- Upper shell of a three-pole contactor, 400 V, 23 A, with arcs inside. 4,000 a year.
- Datum: centre of the joint with the base, z up. Base: 54 x 86, with a flange 54 x 106 at the joint; 2.9 screws at (0, ±48); 3.2 sockets at (10, 48), (-10, -48).
- Bobbin: top at z 2.5, to be held down.
- Carrier: crossbar 46 x 10, top at z 28 when open, moves 6 down; posts 12 x 10 at x -17, 0, 17.
- Six contacts at those x: 10 wide, y 9 to 38.5 on both sides, underside z 34.5, one 2.9 screw each at y 24.3.
- Terminal cages 14 x 8 x 18 at y 34, from z 32; clamp torque 2 N m. Wires enter endwise, 2.5 off the pole's middle: toward -x at the +y end, toward +x at the -y end. On the other side, 4 off the middle, each cage has an M3 screw for a damping wire in its outer face, at z 46; its key comes endwise too.
- Arc shields: 14.8 wide, 15 high, y 10 to 21.
- Cover at z 57.5; screws (8.5, 24.5), (-8.5, -24.5).
- Coil screws at (-13, 48), (21, 48), finger-safe.
- Clearance 5.5, creepage 6.3. Next contactor at 60 pitch.

Live contacts, a moving carrier and a magnet have to be kept apart and in line, so I mould one shell in flame-retardant, glass-filled polyamide.

A deck 3 mm thick divides it. Above are three arc chambers, 15.4 wide at the rim. The walls between them rise 7.5 above the cages, so the way over a wall from phase to phase is more than 15 mm.

The contacts lie 1 mm deep in the deck. The cages stand in pockets of 14.4 x 8.4, which take the clamp torque: 2 N m over 14 mm is 143 N.

Below the deck, four ribs reach 30 mm down. They guide the crossbar with about 0.5 on each side, and their ends hold the bobbin. Two short ribs, 4.5 long, stop the carrier when it opens.

Slots in the end walls let the wires in. Narrower ones beside them, 3 wide and 13 deep, let in the key for the damping screws. Hoods with 6 mm holes cover the coil screws. Two pegs locate the shell on its base.

CAD program (CadQuery, mm):

```python
"""Contactor housing. Here z starts 28 below the brief's datum: the joint with the base lies at K_SPLIT."""

import math
import cadquery as cq

K_W, K_L, K_EARS, K_WALL, K_CORNER = 54, 86, 106, 2, 1
K_SPLIT = 28
K_SCREW_Y = 48
POLE = 17
POLES = (-POLE, 0, POLE)
STROKE = 6
MAIN_GAP = 4
FIT = 0.4
PILOT = 2.5
PASS = 3.2
BOSS = 6.4
PEG_D = 3
PEG_H = 2.5
PEG_X = 10
CORE_BACK = 8
CORE_H, ARMATURE_H, CORE_FLOAT = 22, 21, 0.5
PAD_T = 2
CORE_Z = K_WALL + PAD_T
ARMATURE_TOP = CORE_Z + CORE_H + STROKE + ARMATURE_H
BOBBIN = (44, 39, 18)
BOBBIN_Z = CORE_Z + CORE_BACK + CORE_FLOAT
BOBBIN_TOP = BOBBIN_Z + BOBBIN[2]
COIL_STRIPS_X = (-13, 21)  # a screwdriver reaches them beside the power wires
HOOD = (12, 11, 9)
CROSSBAR = (46, 10, 3)
GUIDE_T = 1.8
GUIDE_FROM = 16
CROSSBAR_TOP, CROSSBAR_STOP = ARMATURE_TOP + CROSSBAR[2], 4.5
DECK_Z = CROSSBAR_TOP + CROSSBAR_STOP
STRAP_Z, STRAP_W, STRAP_T, STRAP_FROM, STRAP_TO, STRAP_SUNK = DECK_Z + K_WALL, 10, 2.5, 9, 38.5, 1
STRAP_SCREW_Y, STRAP_PILOT, STRAP_BOSS_H = 24.3, 7.6, 6.8
TIP_T = 1
TERMINAL_Y = 34
CAGE = (14, 8, 18)
CAGE_FLOOR = 2.5
CAGE_TONGUE = 5
CAGE_Z, POWER_SIDE = STRAP_Z - CAGE_FLOOR, (CAGE_TONGUE - STRAP_W) / 2
CAGE_FACE = TERMINAL_Y + CAGE[1] / 2
DAMPING_AT = (4, 32.5)
BRIDGE_Z = STRAP_Z + STRAP_T + 2 * TIP_T + MAIN_GAP
BRIDGE = (8, 35, 1.5)
CONTACT_SPRING = dict(outer=5.5, wire=0.55, fitted=10, free=13, coils=6)
POST_W = 12
WINDOW_TOP = BRIDGE_Z + BRIDGE[2] + CONTACT_SPRING["fitted"]
POST_TOP = WINDOW_TOP + K_WALL
CHANNEL = 15
FERRULE_PORT, END_VENT = 5.6, (3, 13)  # openings in the ends of the chambers, too narrow for a finger
ARC_FROM = 10
SHIELD_FOOT = 8
SHIELD_SLOT = 1.5
COIL_ACCESS = 6
COVER_Z = POST_TOP + 1
COVER_SCREWS, COVER_PILOT = [(POLE / 2, 24.5), (-POLE / 2, -24.5)], 11
DRAFT, ROOT_R = 0.6, 0.5
BOTH = (-1, 1)


def pads(z, wide, long, *centres, r=0):
    """Rectangles on the level z."""
    sketch = cq.Sketch().rect(wide, long)
    if r:
        sketch = sketch.vertices().fillet(r)
    return cq.Workplane("XY", origin=(0, 0, z)).pushPoints(centres or [(0, 0)]).placeSketch(sketch)


def discs(z, d, *centres):
    """Circles on the level z."""
    return cq.Workplane("XY", origin=(0, 0, z)).pushPoints(centres).circle(d / 2)


def drafted(sketch, amount, taper=DRAFT):
    """Extrudes a sketch up or down, narrowing by the mould's draft."""
    solids = sketch.extrude(abs(amount), taper=taper)
    return solids if amount > 0 else solids.mirror("XY", sketch.plane.origin)


def round_inside_corners(body, radius=ROOT_R):
    """Fillets every sharp hollow edge that the moulding has so far; seats and windows are cut afterwards."""
    solid = body.solids().val()
    hollow = []
    for edge in solid.Edges():
        middle = edge.positionAt(0.5)
        faces = edge.ancestors(solid, "Face").Faces()
        first, second = faces[0].normalAt(middle), faces[-1].normalAt(middle)
        # beside a hollow edge there is material behind either face
        if first.cross(second).Length > 0.5 and solid.isInside(middle + (first - second) * 0.01):
            hollow.append(edge)
    return body.newObject(hollow).fillet(radius)


def grid(pitch, count=(2, 2)):
    return [((i - (count[0] - 1) / 2) * pitch[0], (j - (count[1] - 1) / 2) * pitch[1]) for j in range(count[1]) for i in range(count[0])]


def at_poles(y, aside=0):
    """Both ends of a contactor's three poles: the line side, then the load side, which is the same turned half round."""
    return [(x + side * aside, side * y) for side in (1, -1) for x in POLES]


CASE_SCREWS = [(0, K_SCREW_Y), (0, -K_SCREW_Y)]
COIL_SCREWS = [(x, K_SCREW_Y) for x in COIL_STRIPS_X]
HOODS = [(x, (K_EARS - HOOD[1]) / 2) for x, _ in COIL_SCREWS]
POSTS = [(x, 0) for x in POLES]
HOUSING_PEGS = [(side * PEG_X, side * K_SCREW_Y) for side in BOTH]


def cross_ribs(z, start, thick, pitch):
    """Four ribs that reach in from the side walls."""
    end = (K_W - K_WALL) / 2
    return pads(z, end - start, thick, *grid((start + end, pitch)))


def add_pegs(body, z, side, *centres):
    """Locating pegs on the level z, drafted and with a lead-in; side is 1 for up and -1 for down."""
    tip = PEG_D / 2 - PEG_H * math.tan(math.radians(DRAFT))
    profile = [(r, side * h) for r, h in ((0, 0), (PEG_D / 2, 0), (tip, PEG_H - FIT), (tip - FIT, PEG_H), (0, PEG_H))]
    peg = cq.Workplane("XZ").polyline(profile).close().revolve(360, (0, 0, 0), (0, 1, 0))
    for x, y in centres:
        body = body.union(peg.translate((x, y, z)))
    return body


deck, sunk, step = STRAP_Z + STRAP_SUNK, STRAP_Z + STRAP_SUNK - COVER_Z, (K_L + K_WALL + CAGE[1]) / 2 - TERMINAL_Y
housing = (
    drafted(pads(K_SPLIT, K_W, K_L), COVER_Z - K_SPLIT)
    .union(drafted(pads(K_SPLIT, K_W, K_EARS), K_WALL))
    .cut(drafted(pads(K_SPLIT, K_W - 2 * K_WALL, K_L - 2 * K_WALL, r=K_CORNER), DECK_Z - K_SPLIT))
    .union(drafted(cross_ribs(DECK_Z, GUIDE_FROM, GUIDE_T, CROSSBAR[1] + 2 * FIT + GUIDE_T), BOBBIN_TOP - DECK_Z))  # they guide the carrier and hold the bobbin down
    .union(drafted(pads(DECK_Z, K_WALL, CROSSBAR[1], *grid((POLE, 0), (2, 1))), -CROSSBAR_STOP))  # the open carrier rests on these
    .union(drafted(pads(DECK_Z, K_W - K_WALL, step, *grid((0, K_L - K_WALL - step), (1, 2))), -CAGE_FLOOR))  # the deck steps down under the cages
    .cut(drafted(pads(COVER_Z, CHANNEL + FIT, K_L - 2 * K_WALL, *POSTS, r=K_CORNER), sunk))
)
housing = round_inside_corners(housing)
housing = (
    housing
    .cut(drafted(pads(COVER_Z, FERRULE_PORT + FIT, 3 * K_WALL, *at_poles(K_L / 2, POWER_SIDE)), STRAP_Z + STRAP_T - FIT - COVER_Z))
    .cut(drafted(pads(COVER_Z, END_VENT[0], 3 * K_WALL, *at_poles(K_L / 2, DAMPING_AT[0])), -END_VENT[1]))
    .union(drafted(discs(DECK_Z, BOSS, *at_poles(STRAP_SCREW_Y)), -STRAP_BOSS_H))
    .union(drafted(pads(K_SPLIT, *HOOD[:2], *HOODS), HOOD[2]))  # finger guards over the coil terminals
    .cut(drafted(pads(K_SPLIT, HOOD[0] - 2 * K_WALL, HOOD[1], *[(x, (K_L + HOOD[1]) / 2) for x, _ in HOODS]), HOOD[2] - K_WALL))
    .cut(discs(K_SPLIT, COIL_ACCESS, *COIL_SCREWS).extrude(HOOD[2]))
    .cut(discs(K_SPLIT, PASS, *CASE_SCREWS).extrude(K_WALL))
)
housing = add_pegs(housing, K_SPLIT, -1, *HOUSING_PEGS)
feet = [(x + side * (CHANNEL + FIT - SHIELD_SLOT) / 2, y) for x, y in at_poles(ARC_FROM + SHIELD_FOOT / 2) for side in BOTH]
housing = (
    housing
    .cut(drafted(pads(COVER_Z, SHIELD_SLOT, SHIELD_FOOT + 1.5 * FIT, *feet), STRAP_Z - COVER_Z))  # the shields stand in these
    .union(drafted(discs(deck, BOSS, *COVER_SCREWS), -sunk))
    .cut(drafted(discs(COVER_Z, PILOT, *COVER_SCREWS), -COVER_PILOT))
    .cut(drafted(discs(DECK_Z, PASS, *COVER_SCREWS), COVER_Z - COVER_PILOT - K_WALL - DECK_Z))
    .cut(pads(deck, STRAP_W + 0.2, STRAP_TO - STRAP_FROM + 0.2, *at_poles((STRAP_FROM + STRAP_TO) / 2), r=K_CORNER).extrude(-STRAP_SUNK))
    .cut(drafted(pads(CAGE_Z - FIT, CAGE[0] + FIT, CAGE[1] + FIT, *at_poles(TERMINAL_Y)), 2 * CAGE_FLOOR, taper=-DRAFT))  # pockets take the torque on the cages
    .cut(drafted(pads(CAGE_Z - FIT, STRAP_W + 2 * FIT, 2 * CAGE_FLOOR, *at_poles(CAGE_FACE), r=ROOT_R), 2 * CAGE_FLOOR, taper=-DRAFT))
    .cut(drafted(discs(STRAP_Z, PILOT, *at_poles(STRAP_SCREW_Y)), -STRAP_PILOT))
    .cut(pads(COVER_Z, POST_W + FIT, CROSSBAR[1] + FIT, *POSTS, r=ROOT_R).extrude(DECK_Z - ROOT_R - COVER_Z))
)

result = housing
```
